Needed: a cross-piece that ties two bracket plates together at the pivot of a clamping lever, on a scanner that is pushed round pipes outdoors.

- The plates are 2 mm thick, with inner faces 18.5 mm apart. Each has a 5.7 mm hole on the pivot's axis.
- Outside each plate sits a bronze bush, 7.92 mm across with a 4.1 mm bore and 4 mm long over all. An M4 × 12 screw through it must clamp bush and plate tight.
- The lever turns on these bushes and loads each with up to 650 N across the axis.
- The plates must stay in line with each other when the screws are out on one side.
- Exposed to rain and gel.

Make 120 a year; each scanner uses two.

The piece has to space, locate and fasten, and one turned part does all three. The body is 8 mm across and 18.5 mm long, so its shoulders set the gap between the plates.

A 5.6 mm spigot on each end enters the plate's hole and keeps the plates in register without the screws. It is 1.8 mm long in a 2 mm plate, so the bush clamps the plate and never bottoms on the spigot. A 0.2 mm chamfer leads it in.

If the joint slips, the spigot takes the 650 N: over 5.6 × 1.6 mm that is about 72 MPa, which soft stainless carries. Hardening would buy nothing here.

An M4 thread runs right through. Each screw has 12 − 4 − 2 = 6 mm inside the plates and nearly 2 mm more in the spigot, and the two don't meet. I choose 303 because it turns and taps cleanly and needs no coating against rain.

CAD program (build123d, mm):

```python
"""Saddle spacer."""

from build123d import *

PIN_EDGE = 0.2
PLATE_T = 2
PLATE_GAP = 0.75
BRACKET_IN, LEVER_IN, ARM_IN = (9.25 + k * (PLATE_T + PLATE_GAP) for k in range(3))  # from the middle to the inner faces of the bracket's, the lever's and the arm's plates; only the bracket's count here
SPACER_D = 8
PILOT_D = 5.6
PILOT_L = 1.8
UP = (0, 0, 1)
DOWN = (0, 0, -1)
ON_BASE = (Align.CENTER, Align.CENTER, Align.MIN)


def circles(part, d):
    return part.edges().filter_by(GeomType.CIRCLE).filter_by(lambda edge: abs(2 * edge.radius - d) < 1e-4)


def pilots(piece, *ends):
    """A spigot on each of these ends of a spacer, and the thread through it."""
    for z, direction in ends:
        with Locations(Plane((0, 0, z), z_dir=direction)):
            Cylinder(PILOT_D / 2, PILOT_L, align=ON_BASE)
        chamfer(circles(piece, PILOT_D).sort_by(Axis((0, 0, 0), direction))[-1], PIN_EDGE)
    Hole(4 / 2)


length = 2 * BRACKET_IN

with BuildPart() as piece:
    Cylinder(SPACER_D / 2, length, align=ON_BASE)
    pilots(piece, (0, DOWN), (length, UP))

result = piece.part
```
